Soft polyurethane tube, 1.59 mm bore by 3.18 mm outside, has to be joined in line to a 1/4-28 UNF port by a single piece. Taking the port's face as datum, the port has 6.35 mm of full thread below it and a 90 degree countersink with a rim of 6.86 to 7.37 mm; the floor can't be used, and covers, with a hole for the tube, leave 11 mm above. The tube is pushed on by hand, without a clamp, must hold a 15 N pull, and its end must be visible when home. Expect water or 70% ethanol at 5 bar and 5 to 60 °C, 100 ml a minute at a loss of 0.1 bar at most, and sideways tugs of 20 N on the tube. It is tightened with a 5/16 inch or 8 mm open spanner, and 500,000 are needed a year.

At this volume a single injection moulding in PA6 does the whole job. The hexagon's rear chamfer continues as a 120 degree cone from 7.85 down to 6.35 mm, so it seals on any rim in the range. One barb, 2.4 mm at the crest, stretches the tube by half and leaves a 0.25 mm shoulder on a 1.9 mm stem. The stem flares to 2.2 mm at its root, where a sideways pull bends it most.

A ring on two legs gives the tube something to lean on. Its 4.1 mm bore clears the stretched tube, about 3.65 mm. The windows between the legs show the tube's end and let the mould halves reach behind the barb. Six pockets opening the same way core the hexagon to ribs of about 1 mm. The passage widens one way, from 0.9 to 3.2 mm, so one pin can form it. Moist nylon softens, so the stem needs side-pull tests.

The model, in CadQuery:

```python
"""Fitting.

Z runs from the shroud's mouth down into the port, whose face lies at z = 9.54 (rim 7.37) to 9.69 (rim 6.86).
"""

from math import cos, hypot, radians, tan
import cadquery as cq

INCH = 25.4
DRAFT = 1
ROOT_R = 0.25
EDGE_R = 0.2
SHROUD_D = INCH / 4
SHROUD_BORE = 4.1  # at the crest, clear of the thickest tube as it swells under the push
SHROUD_L = 5.1
RING_L = 2.4
WINDOW_W = 4.3
TIP_D = 1.6
BARB_D = 2.4  # a single barb with no clamp stretches the tube's bore by half
STEM_D = 1.9
FLARE_D = 2.2
FLARE_L = 1.3
HEX_AF = 7.85  # 5/16 inch less the spanner's clearance
HEX_L = 4.3
HEX_CHAMFER = 30
HUB_D = 5.8
POCKET_L = 2.2
POCKET_W = 3.05
POCKET_DRAFT = 2
RIB_T = 1.0
WEB_T = 1.6
THREAD_D = INCH / 4  # plain in this model; the mould's steel is cut for a class 2A thread, crests 6.16 to 6.32
THREAD_L = 4.6
THREAD_CHAMFER = 0.6
THROAT_D = 0.9  # at the barb's tip
PIN_DRAFT = 0.5
PORT_BORE_D = 3.2  # evens out the wall under thread and hexagon
FLOOR_T = 0.8  # wall that carries the stem
FUNNEL_L = 0.6  # cone between the two bores
FUNNEL_R = 0.5
HEX_R = HEX_AF / 2 / cos(radians(30))
HEX_MID = SHROUD_L + HEX_L / 2
HEX_END = SHROUD_L + HEX_L
SEAT_END = HEX_END + (HEX_AF - THREAD_D) / 2 * tan(radians(HEX_CHAMFER))
LENGTH = HEX_END + THREAD_L


def lean(length, angle):
    return length * tan(radians(angle))


def pockets():
    """The room of the three pockets on one side of the hexagon, all open the way of the window."""
    flat, floor = HEX_AF / 2, WEB_T / 2
    slope = lean(flat - floor, POCKET_DRAFT)
    inner, outer = POCKET_W / 2, POCKET_W / 2 + RIB_T
    near, far = HEX_MID - POCKET_L / 2, HEX_MID + POCKET_L / 2
    # Seen along the axis: what the web, the two ribs and the hub leave free
    middle = [(slope - inner, floor), (inner - slope, floor), (inner, flat), (-inner, flat)]
    right = [(outer + slope, floor), (HEX_R, floor), (HEX_R, flat), (outer, flat)]
    left = [(-x, y) for x, y in right]
    base = cq.Workplane("XY", origin=(0, 0, SHROUD_L))
    hub = base.circle(HUB_D / 2).extrude(HEX_L)
    room = (
        base.polyline(middle).close()
        .polyline(right).close()
        .polyline(left).close()
        .extrude(HEX_L)
        .cut(hub)
        .edges("|Z")
        .filter(lambda edge: hypot(edge.Center().x, edge.Center().y) < flat)
        .fillet(ROOT_R)
    )
    # Drafted end walls
    ends = (
        cq.Workplane("YZ")
        .polyline([(floor, near + slope), (flat, near), (flat, far), (floor, far - slope)])
        .close()
        .extrude(HEX_R, both=True)
    )
    return room.intersect(ends)


def windows():
    """The room of the two opposite windows, drafted along the legs and the back of the ring."""
    side, slope = WINDOW_W / 2, lean(SHROUD_D, DRAFT)
    room = (
        cq.Workplane("XY")
        .polyline([(side, 0), (side + slope, SHROUD_D), (-side - slope, SHROUD_D),
                   (-side, 0), (-side - slope, -SHROUD_D), (side + slope, -SHROUD_D)])
        .close()
        .extrude(SHROUD_L)
    )
    back = (
        cq.Workplane("YZ")
        .polyline([(-SHROUD_D, RING_L - slope), (0, RING_L), (SHROUD_D, RING_L - slope),
                   (SHROUD_D, SHROUD_L), (-SHROUD_D, SHROUD_L)])
        .close()
        .extrude(SHROUD_D, both=True)
    )
    return room.intersect(back)


def shrouded_cone():
    """The barb's cone, its tip level with the sleeve that guards it; the windows leave shoulder, ring and legs."""
    bore = SHROUD_BORE / 2
    return (
        cq.Workplane("XZ")
        .polyline([(bore + lean(RING_L, DRAFT), 0), (SHROUD_D / 2, 0), (SHROUD_D / 2, SHROUD_L),
                   (bore - lean(SHROUD_L - RING_L, DRAFT), SHROUD_L)])
        .close()
        .polyline([(0, 0), (TIP_D / 2, 0), (BARB_D / 2, RING_L), (0, RING_L)])
        .close()
        .revolve()
        .edges("%CIRCLE and <Z")
        .fillet(EDGE_R)
        .cut(windows())
    )


# Chamfered hexagon and thread
# The rear chamfer runs on to the thread as the 120 degree cone that seals on the countersink
fitting = (
    cq.Workplane("XZ")
    .polyline([(0, SHROUD_L), (HEX_AF / 2, SHROUD_L),
               (HEX_AF / 2 + lean(HEX_L / 2, 90 - HEX_CHAMFER), HEX_MID), (THREAD_D / 2, SEAT_END),
               (THREAD_D / 2, LENGTH - THREAD_CHAMFER), (THREAD_D / 2 - THREAD_CHAMFER, LENGTH),
               (0, LENGTH)])
    .close()
    .revolve()
)
hexagon = (
    cq.Workplane("XY", origin=(0, 0, SHROUD_L))
    .polygon(6, 2 * HEX_R)
    .extrude(HEX_L + THREAD_L)
)
room = pockets()
fitting = fitting.intersect(hexagon).cut(room).cut(room.rotate((0, 0, 0), (0, 0, 1), 180))

# Flared stem, barb and shroud; stem and legs blend into the hexagon
stem = (
    cq.Workplane("XZ")
    .polyline([(0, RING_L / 2), (STEM_D / 2, RING_L / 2), (STEM_D / 2, SHROUD_L - FLARE_L),
               (FLARE_D / 2, SHROUD_L), (0, SHROUD_L)])
    .close()
    .revolve()
)
fitting = fitting.union(stem).union(shrouded_cone())
tube_stop = max(fitting.faces("|Z").vals(), key=lambda face: face.Area())
roots = [edge for wire in tube_stop.innerWires() for edge in wire.Edges()]
fitting = fitting.newObject(roots).fillet(ROOT_R)

# Passage, drafted one way from the barb's tip to the port
floor = SHROUD_L + FLOOR_T
funnel = floor + FUNNEL_L
passage = (
    cq.Workplane("XZ")
    .polyline([(0, 0), (THROAT_D / 2, 0), (THROAT_D / 2 + lean(floor, PIN_DRAFT), floor),
               (PORT_BORE_D / 2 - lean(LENGTH - funnel, DRAFT), funnel),
               (PORT_BORE_D / 2, LENGTH), (0, LENGTH)])
    .close()
    .revolve()
    .edges("%CIRCLE")
    .filter(lambda edge: SHROUD_L < edge.Center().z < HEX_END)
    .fillet(FUNNEL_R)
)

result = fitting.cut(passage)
```
